- Fixed part of a transmitter's control stick: it hangs in the case and bears a drum that swings 25° each way about x.
- Datum: the drum's axis at its middle, z toward the user.
- Case: inner face at z 15 with a 52.4 mm hole; four 5 mm bosses at (±22.5, ±23), 5 mm long, for 2.2 mm screws.
- Drum: 18 mm in radius, ends at x ±21. Its shoulders at y ±18.8, z 6 must be stopped at 25°.
- On +x: a potentiometer with a 5 mm bush, its screw at y 8.5, 2 mm off the mounting face.
- On -x: grooved pins to press in, 3 mm on the axis, 2 mm at (y -13, z -2) and (y 12.5, z 4.5).
- A leaf spring that brakes the drum with 17 N: screws at (21.5, ±15), seat at z -7.6.
- 6,000 a year.

The pivots must stay in line under the leaf's 17 N and a thumb, so I mould the frame in glass-filled nylon, in one piece.

A plate 54 x 55 mm and 1.6 mm thick lies against the case. Its underside at z 13.4 is the stop: at 25° the drum's shoulder rises to 18.8 sin 25° + 6 cos 25° = 13.4 mm. A window in the plate shows the drum. A rim 51.8 mm across centres the frame in the case's hole, and four cups take the bosses.

Two walls, 2.5 mm thick at the axis, hang from the plate. Side cores form their holes: 5.05 mm for the bush, and 2.97 and 1.97 mm for the pins, which press in 0.03 mm tight. Ribs outside the walls support the potentiometer's ear and lengthen the pivot pin's seat. Two posts end at z -7.6 for the leaf. The walls have 0.6° of draft.

CAD program (CadQuery, mm):

```python
"""Gimbal frame."""

import math
import cadquery as cq

DRAFT = 1.0


def tan(degrees):
    return math.tan(math.radians(degrees))


def four(x, y):
    return [(x, y), (-x, y), (-x, -y), (x, -y)]


BOSS_D = 5
PILOT = 1.7
SMALL_HOLE = 2.4
DISH_Z = 15
DISH_T = 1.6
DISH_SIZE = (54, 55)
DISH_WINDOW = (36, 25.8)
CUPS, CUP_H = four(22.5, 23), 5
DISH_RIM = (24.6, 25.9, 1)
CHEEK_X = 21.3
BEARER_T = 2.5
GIMBAL_DRAFT = 0.6
AXLE_D = 3
BUSH_D = 5
EAR = 8.5
EAR_PAD = 2
PAD_W = 5.2
PRESS = 0.03
LEVER_PIVOT = (-13, -2)
ANCHOR = (12.5, 4.5)
PIN_D = 2
BRAKE_R = 8
LEAF_SET = 0.4
LEAF_X = 21.5
LEAF_PITCH = 30


def oblong(w, h, r, inset, z):
    """A rectangle with rounded corners, drawn in by inset, at height z."""
    sketch = cq.Sketch().rect(w - 2 * inset, h - 2 * inset)
    if r:
        sketch = sketch.vertices().fillet(r - inset)
    return sketch.moved(cq.Location(cq.Vector(0, 0, z)))


def stepped(w, h, r, *levels):
    """A solid through levels (z, inset) of one outline: drafted walls, bevels and steps."""
    return cq.Workplane("XY").placeSketch(*[oblong(w, h, r, inset, z) for z, inset in levels]).loft(ruled=True)


def post(points, d, z0, z1, draft=DRAFT):
    """Round bosses or core pins at the points that have their size at z0 and narrow toward z1."""
    height = abs(z1 - z0)
    cone = cq.Solid.makeCone(
        d / 2,
        d / 2 - height * tan(draft),
        height,
        cq.Vector(0, 0, z0),
        cq.Vector(0, 0, math.copysign(1, z1 - z0)),
    )
    return cq.Workplane("XY").pushPoints(points).eachpoint(lambda loc: cone.moved(loc))


def bearer(x0, y0, y1, top, bottom):
    """A hanging wall from x0 outward, BEARER_T thick at the pivot's height."""
    wall = stepped(BEARER_T, y1 - y0, 0, *[(z, -z * tan(GIMBAL_DRAFT)) for z in (top, bottom)])
    return wall.translate((x0 + math.copysign(BEARER_T / 2, x0), (y0 + y1) / 2, 0))


def side_holes(side, inner, reach):
    """The holes in one bearer, from inner to reach along x: the potentiometer's on side 1, the pins' on side -1."""
    if side > 0:
        holes = [(0, 0, BUSH_D + 0.05), (EAR, 0, PILOT)]
    else:
        holes = [(0, 0, AXLE_D - PRESS), (*LEVER_PIVOT, PIN_D - PRESS), (*ANCHOR, PIN_D - PRESS)]
    tool = cq.Workplane("YZ", origin=(side * inner, 0, 0))
    for y, z, d in holes:
        tool = tool.moveTo(y, z).circle(d / 2)
    return tool.extrude(side * (reach - inner))


under, (rim_in, rim_out, rim_h) = DISH_Z - DISH_T, DISH_RIM
frame = stepped(*DISH_SIZE, 4.5, (DISH_Z, 0), (under, DISH_T * tan(DRAFT)))

# centres the dish in the shell
rim = (
    cq.Workplane("XZ")
    .polyline([(rim_in - 0.4, DISH_Z), (rim_out, DISH_Z), (rim_out - 0.1, DISH_Z + rim_h), (rim_in, DISH_Z + rim_h)])
    .close()
    .revolve(360, (0, 0, 0), (0, 1, 0))
)
frame = frame.union(rim)
frame = frame.cut(stepped(*DISH_WINDOW, 0.5, (under, 0), (under + 0.6, 0), (DISH_Z, -0.5)))

# centre ticks
frame = frame.cut(
    cq.Workplane("XY", origin=(0, 0, DISH_Z)).pushPoints([(0, -18.5), (0, 18.5)]).rect(1, 6.5).extrude(-0.3)
)

frame = frame.union(bearer(CHEEK_X, -LEAF_PITCH / 2, LEAF_PITCH / 2, under + 0.5, -5))
# Ribs outside the bearers: one for the potentiometer's screw, one that lengthens the pivot pin's seat.
for side, y in ((1, EAR), (-1, 0)):
    frame = frame.union(bearer(side * (CHEEK_X + EAR_PAD), y - PAD_W / 2, y + PAD_W / 2, under + 0.5, -3))
frame = frame.union(bearer(-CHEEK_X, -16.5, 16.5, under + 0.5, -8.5))

leaf_posts = [(LEAF_X, side * LEAF_PITCH / 2) for side in (-1, 1)]
frame = frame.union(post(leaf_posts, BOSS_D + 0.2, under + 0.5, LEAF_SET - BRAKE_R, GIMBAL_DRAFT))
frame = frame.cut(post(leaf_posts, PILOT + 0.1, LEAF_SET - BRAKE_R, 9, GIMBAL_DRAFT))

frame = frame.union(post(CUPS, BOSS_D + 3.4, under + 0.5, DISH_Z - CUP_H - DISH_T))
frame = frame.cut(post(CUPS, BOSS_D + 0.4, DISH_Z, DISH_Z - CUP_H))
frame = frame.cut(
    cq.Workplane("XY", origin=(0, 0, DISH_Z - CUP_H)).pushPoints(CUPS).circle(SMALL_HOLE / 2).extrude(-DISH_T)
)

for side in (-1, 1):
    frame = frame.cut(side_holes(side, CHEEK_X - 0.5, 30))

result = frame
```
